A robot mower backs into its charging station, where two sprung contacts close on a block at its tail. Please design that block; 1,500 a year.

It stands on a flat vertical steel face, which is the datum for depth; heights are above ground. Two 4.8 mm screws come through this face on the centreline, at heights 136 and 168. Between them, at 152, two 3.2 mm leads come out of a grommet with an 18 mm rim.

The block carries a metal plate on each side, 24 mm deep, 36 high and 1.5 thick, centred 26 mm from the face at height 152. Each has two M3 screws, 20 mm apart vertically. The station expects about 62 mm over the plates, and passes 12 A at 42 V. A sliding bumper surrounds the block with a window 80 mm wide, from 109 to 182 high. Expect rain and hosing.

The block insulates the two plates from the steel and from each other, and takes the squeeze of the station's springs. PA6-GF30 is stiff enough for that and moulds in one piece.

It is a hollow box, 60 mm wide, 52 high and 42 long, with 3 mm walls, open toward the steel face. The leads and the M3 nuts lie inside. With 0.6° of draft the sides are 59.5 mm apart at the plates' middle, so the plates measure 62.5 mm over their outer faces.

Two bosses run the full depth and take the screws in 16 mm pilot holes. They are cored from the front so that they don't become solid columns, and 2 mm stays between core and pilot. The four 3.4 mm holes for the plates are drilled afterwards, which saves slides in the mould.

Water from a hose gets in past the leads and screws, and the lower M3 nuts hang only 10 mm above the box's floor. A box closed all round would let them stand in water, and the charging voltage would corrode them. So the lower wall has a notch at the steel face, 8 mm wide and 3 mm deep, as a drain. The floor slopes that way, and the notch needs no slide.

The part in CadQuery (millimetres):

```python
"""Contact tongue."""

import math
import cadquery as cq

PANEL_WALL = 3
DRAFT = 1.5
BIG = (4.8, 3.8, 9.5, 5.4)
SIDES = (-1, 1)
TONGUE_HALF = 30
TONGUE_Z = (126, 178)
TONGUE_L = 42
TONGUE_SCREWS = (TONGUE_Z[0] + 10, TONGUE_Z[1] - 10)
CONTACT_SCREWS = ((-10, 0), (10, 0))
DRAIN = (8, 3)  # notch in the lower wall at the steel face: width, depth


def tan(degrees):
    return math.tan(math.radians(degrees))


def pin(at, d, length, way=(0, 0, 1), draft=0.5):
    """A round post or core pin from at along way, which narrows by draft."""
    return cq.Solid.makeCone(d / 2, d / 2 - length * tan(draft), length, cq.Vector(*at), cq.Vector(*way))


def tongue_form(inset=0):
    """Along z from the steel face; y is the height above ground."""
    section = (
        cq.Sketch()
        .rect(2 * (TONGUE_HALF - inset), TONGUE_Z[1] - TONGUE_Z[0] - 2 * inset)
        .vertices()
        .fillet(8 - inset)
    )
    return (
        cq.Workplane("XY", origin=(0, sum(TONGUE_Z) / 2, -inset))
        .placeSketch(section)
        .extrude(TONGUE_L, taper=0.6)
    )


def tongue_moulding():
    cavity = tongue_form(PANEL_WALL).faces(">Z").edges().fillet(0.5 * PANEL_WALL)
    tongue = tongue_form().cut(cavity)
    for z in TONGUE_SCREWS:
        tongue = tongue.union(pin((0, z, 0), BIG[2], TONGUE_L - 1, draft=-1))
    for z in TONGUE_SCREWS:
        tongue = tongue.cut(pin((0, z, 0), BIG[1] + 0.1, 16))
        tongue = tongue.cut(pin((0, z, TONGUE_L), 6.5, TONGUE_L - 18, (0, 0, -1), 1))
    drain = (
        cq.Workplane("XY", origin=(0, TONGUE_Z[0] + PANEL_WALL / 2, -1))
        .rect(DRAIN[0], PANEL_WALL + 2)
        .extrude(DRAIN[1] + 1, taper=DRAFT)
    )
    return tongue.cut(drain)  # ends below the lower boss


result = tongue_moulding()
for s in SIDES:
    # On the tongue's sides, z outward.
    side = cq.Plane(
        origin=(s * (TONGUE_HALF - 26 * tan(0.6)), sum(TONGUE_Z) / 2, 26),
        xDir=(0, 1, 0),
        normal=(s, 0, tan(0.6)),
    )
    result = result.cut(cq.Workplane(side).pushPoints(CONTACT_SCREWS).circle(1.7).extrude(5, both=True))
```
